- Keeps a robot's battery from shifting sideways and guides it as it slides in from the rear.
- Datum: robot centre, x to the side, y forward, z up from the floor plate.
- Battery: 7.6 kg, 220 mm wide (sides at x = ±110), y −163 to 7, standing on the floor plate.
- Floor plate: two M5 threads a side, at x = ±126, y = −84 and −40.
- Room on each side: x up to 142, y from −111 (a castor's mount) to −27 (an opening in the floor).
- Load: 75 N sideways, the battery's own weight if the robot lies on its side in a van.
- Dry inside the base, though the air may be damp.
- 240 a year.

An angle does both jobs, with one leg beside the battery and one screwed down. At 240 a year it is laser-cut from 1.9 mm steel, bent once and zinc plated, with no tool of its own.

The upright stands 0.5 mm off the battery, so the pack slides freely and still can't wander. It is 30 mm high and 64 mm long, which fits between the castor's mount and the floor opening. If the whole 75 N pushes at its top edge, the bend sees 75 x 30 = 2,250 N mm on a section 64 x 1.9 mm, or 58 MPa. That is less than half of what this steel takes before it yields.

The foot is 26 mm wide and points away from the battery, so the screw heads lie outside its path. The two holes are 6 mm for M5 screws, and that play lets the rail be set against the battery before tightening.

The part in build123d (millimetres):

```python
"""Battery rail. One at each side: it stops the battery across the robot, and guides it in.

Its origin is on the floor plate, at the upright's battery side and midway along the rail: 110.5 to the side of the robot's centre, at y = -62.
Its x points away from the battery, so the left rail is the same part turned half round.
"""

from build123d import *

LIGHT = 1.9
CLEAR = {3: 3.4, 4: 4.5, 5: 5.5, 6: 6.6, 8: 9}  # clearance holes
BATTERY = (220, 170, 114)
BRACKET_FOOT = 26
RAIL_L = 64
RAIL_H = 30
RAIL_FIX = (126, 22)
DOWN = (Align.CENTER, Align.CENTER, Align.MAX)
Z = Vector(0, 0, 1)
SIDES = (1, -1)


def drilled(places, d, depth):
    """Holes that go down from each place."""
    with Locations(*places):
        Cylinder(d / 2, depth, align=DOWN, mode=Mode.SUBTRACT)


def bent_strip(points, radii, t):
    """Section of a bent sheet: one skin runs through points, the metal lies to its left, and radii are the bends' inner ones."""
    path = [Vector(p) for p in points]
    lefts = [Z.cross((b - a).normalized()) for a, b in zip(path, path[1:])]
    mitres = [lefts[0], *((a + b) / (1 + a.dot(b)) for a, b in zip(lefts, lefts[1:])), lefts[-1]]
    other = [p + m * t for p, m in zip(path, mitres)]
    with BuildSketch(mode=Mode.PRIVATE) as section:
        Polygon(*path, *other[::-1], align=None)
        for k, r in enumerate(radii, 1):
            inner, outer = (other[k], path[k]) if lefts[k - 1].cross(lefts[k]).Z > 0 else (path[k], other[k])
            for corner, radius in ((inner, r), (outer, r + t)):
                fillet(section.vertices().sort_by_distance(corner)[0], radius)
    return section.sketch


RAIL_X = BATTERY[0] / 2 + 0.5

with BuildPart() as rail:
    extrude(Plane.XZ * bent_strip([(0, RAIL_H), (0, 0), (BRACKET_FOOT, 0)], [LIGHT], LIGHT), RAIL_L / 2, both=True)
    drilled([(RAIL_FIX[0] - RAIL_X, RAIL_FIX[1] * side, LIGHT) for side in SIDES], CLEAR[5] + 0.5, LIGHT)

result = rail.part
```
